The forearm of a small desk arm connects elbow and wrist, 117 mm apart. Take its front face as datum and measure backward.

Elbow: the lower link's front face is at 14.5 mm, with an 18 mm bore through it and a 1 mm washer, 24 × 19 mm, in front. Our link must turn in that bore and carry a sprocket on the far side. The sprocket's pocket is 17.8 mm round with flats 12.2 mm apart, 5 mm deep, and its floor sits at 33.8 mm. The flats face 13.4° below the link's centreline. An M3 × 8 screw through the 2 mm floor holds it. Hard pushes put 3.7 N m through this joint.

Wrist: a 17.6 mm post enters from the front, through a rubber washer, 24 × 19 mm, that bears on our front face. Behind the bearing come a 1 mm washer, a spring 3.5 mm long and a cap flange at 10.4 mm, all 24 mm across; cap and screw end at 13.7 mm. The wrist end must fold past the lower link. Keep it light; 5 a year.

The elbow post is printed in one with the link, so the sprocket's torque crosses no glued joint. It is 17.6 mm in diameter and weakest at its flats. Even a solid 12 mm round there would carry 3.7 N m with 11 MPa in shear; the print is to be tested. It rises from a 25 mm boss that carries the washer, with a 0.6 mm fillet at the root. Its flats are 12 mm apart and turned 13.4°, because they time the link to the chain. A hole in the tip takes a heat-set M3 insert.

The plate is 48 mm wide and 14 mm thick, which leaves 0.5 mm to the lower link. Pockets from the back leave a 1.7 mm face, 1.8 mm walls and crossed 1.4 mm webs.

At the wrist the stack leaves 10.4 − 3.5 − 1 = 5.9 mm of bearing. A 25 mm seat sinks washer, spring and cap into the back, so nothing catches when the arm folds. Filament printing with the front face down puts post, bore and pockets upright, without support.

The part in CadQuery (millimetres):

```python
"""Upper link. The front face lies at z = 0 and z runs backward; x runs from the elbow's axis to the wrist, y points down."""

from math import atan2, cos, degrees, dist, pi, radians, sin
import cadquery as cq

LOWER_LENGTH, LOWER_ANGLE = 165, 58
UPPER_LENGTH, UPPER_ANGLE = 117, 16
LINK_THICK, LINK_EDGE, LINK_GAP = 14, 0.4, 0.5
UPPER_WIDTH = 48
FACE, WALL, WEB = 1.7, 1.8, 1.4  # the link is pocketed from the back, between crossed webs
UPPER_CROSSES = 3
RUN_PLAY = 0.4
END_PLAY = 0.2
LEAD_IN = 0.5
BORE, SHOULDER_BEARING, WRIST_BEARING, ROOT_FILLET = 18, 9.8, 5.9, 0.6  # the bearings end on whole layers
KEY_FLATS = 12
KEY_LENGTH = 5
KEY_ANGLE = 20  # of the shoulder's flats
SEAT_D = 25
SPRING_FITTED = 3.5
THRUST_THICK = 1  # acetal
INSERT_D = 4
INSERT_DEPTH = 12
PITCH = 9.525
TEETH = 14
PITCH_RADIUS = PITCH / 2 / sin(pi / TEETH)
JOURNAL, BOSS_D = BORE - RUN_PLAY, SEAT_D + 2 * WALL
SPROCKET_FACE = SHOULDER_BEARING + THRUST_THICK + SPRING_FITTED  # this and POST_TIP count from the lower link's front face, 14.5 mm behind this link's
POST_TIP = SPROCKET_FACE + KEY_LENGTH
PLUMB = 90  # straight down, in a piece that lies level on a pivot


def polar(radius, angle, about=(0, 0)):
    return about[0] + radius * cos(radians(angle)), about[1] + radius * sin(radians(angle))


def heading(start, end):
    return degrees(atan2(end[1] - start[1], end[0] - start[0]))


def solve(error, low, high):
    """Where a rising function passes zero."""
    for _ in range(50):
        middle = (low + high) / 2
        low, high = (middle, high) if error(middle) < 0 else (low, middle)
    return low


def elbow_timing():
    """The elbow sprocket's timing."""
    step = 360 / TEETH
    phase = LOWER_ANGLE - KEY_ANGLE
    top = PLUMB + 180
    last = polar(PITCH_RADIUS, phase + step * round((top - phase) / step))
    # The upper run is taut and straight
    straight = round(LOWER_LENGTH / PITCH)
    return solve(lambda angle: dist(last, polar(PITCH_RADIUS, angle, (LOWER_LENGTH, 0))) - straight * PITCH, top - step, top + step)


ELBOW_KEY_ANGLE = (LOWER_ANGLE - elbow_timing()) % (360 / TEETH)


def round_edges(part, diameter):
    return part.edges("%CIRCLE").filter(lambda edge: abs(2 * edge.radius() - diameter) < 0.01)


def post(washer, tip, key_length):
    """Journal and flats along z, with an insert's hole in the tip. The front face of the link that turns on it lies at z = 0, a washer above its root."""
    flats = (
        cq.Workplane("XY", origin=(0, 0, tip))
        .rarray(KEY_FLATS + BORE, 1, 2, 1)
        .rect(BORE, BORE)
        .extrude(-(key_length + END_PLAY))
    )
    return (
        cq.Workplane("XY", origin=(0, 0, -washer))
        .circle(JOURNAL / 2)
        .extrude(tip + washer)
        .cut(flats)
        .faces(">Z")
        .edges()
        .chamfer(LEAD_IN)
        .faces(">Z")
        .workplane(origin=(0, 0, tip))
        .hole(INSERT_D, INSERT_DEPTH)
    )


def post_boss(washer, tip, key_length, angle):
    """A post on the back of a piece; its boss carries the washer."""
    link_face = LINK_THICK + LINK_GAP
    pin = post(washer, tip, key_length).rotate((0, 0, 0), (0, 0, 1), angle).translate((0, 0, link_face))
    boss = cq.Workplane("XY").circle(SEAT_D / 2).extrude(link_face - washer).union(pin)
    return round_edges(boss, JOURNAL).edges("<Z").fillet(ROOT_FILLET)


def link_pockets(length, width, crosses, boss_d):
    """The pockets in a link's back: inside its wall, round the wrist's boss, and between diagonal webs that keep it from twisting."""
    pitch, inside = length / (crosses - 1), width - 2 * WALL
    pockets = cq.Workplane("XY", origin=(length / 2, 0, FACE)).slot2D(length + inside, inside).extrude(LINK_THICK)
    web = cq.Workplane("XY").box(dist((0, 0), (pitch, width)), WEB, LINK_THICK, centered=(True, True, False))
    for k in range(crosses):
        for side in (1, -1):
            pockets = pockets.cut(
                web.rotate((0, 0, 0), (0, 0, 1), side * heading((0, 0), (pitch, width))).translate((pitch * k, 0, FACE))
            )
    return pockets.cut(cq.Workplane("XY", origin=(length, 0, FACE)).circle(boss_d / 2).extrude(LINK_THICK))


def link_blank(length, width):
    return (
        cq.Workplane("XY", origin=(length / 2, 0, 0))
        .slot2D(length + width, width)
        .extrude(LINK_THICK)
        .faces("|Z")
        .edges()
        .chamfer(LINK_EDGE)
    )


link = (
    link_blank(UPPER_LENGTH, UPPER_WIDTH)
    .cut(link_pockets(UPPER_LENGTH, UPPER_WIDTH, UPPER_CROSSES, BOSS_D))
    .cut(cq.Workplane("XY", origin=(0, 0, FACE)).circle(SEAT_D / 2).extrude(LINK_THICK))
)
# Wrist: bore, and seat for spring and cap
link = link.copyWorkplane(cq.Workplane("XY", origin=(UPPER_LENGTH, 0, LINK_THICK))).cboreHole(
    BORE, SEAT_D, LINK_THICK - WRIST_BEARING
)
link = round_edges(link, BORE).chamfer(LEAD_IN)
# Elbow: the post's flats are timed to the chain
link = link.union(post_boss(THRUST_THICK, POST_TIP, KEY_LENGTH, UPPER_ANGLE - ELBOW_KEY_ANGLE))

result = link
```
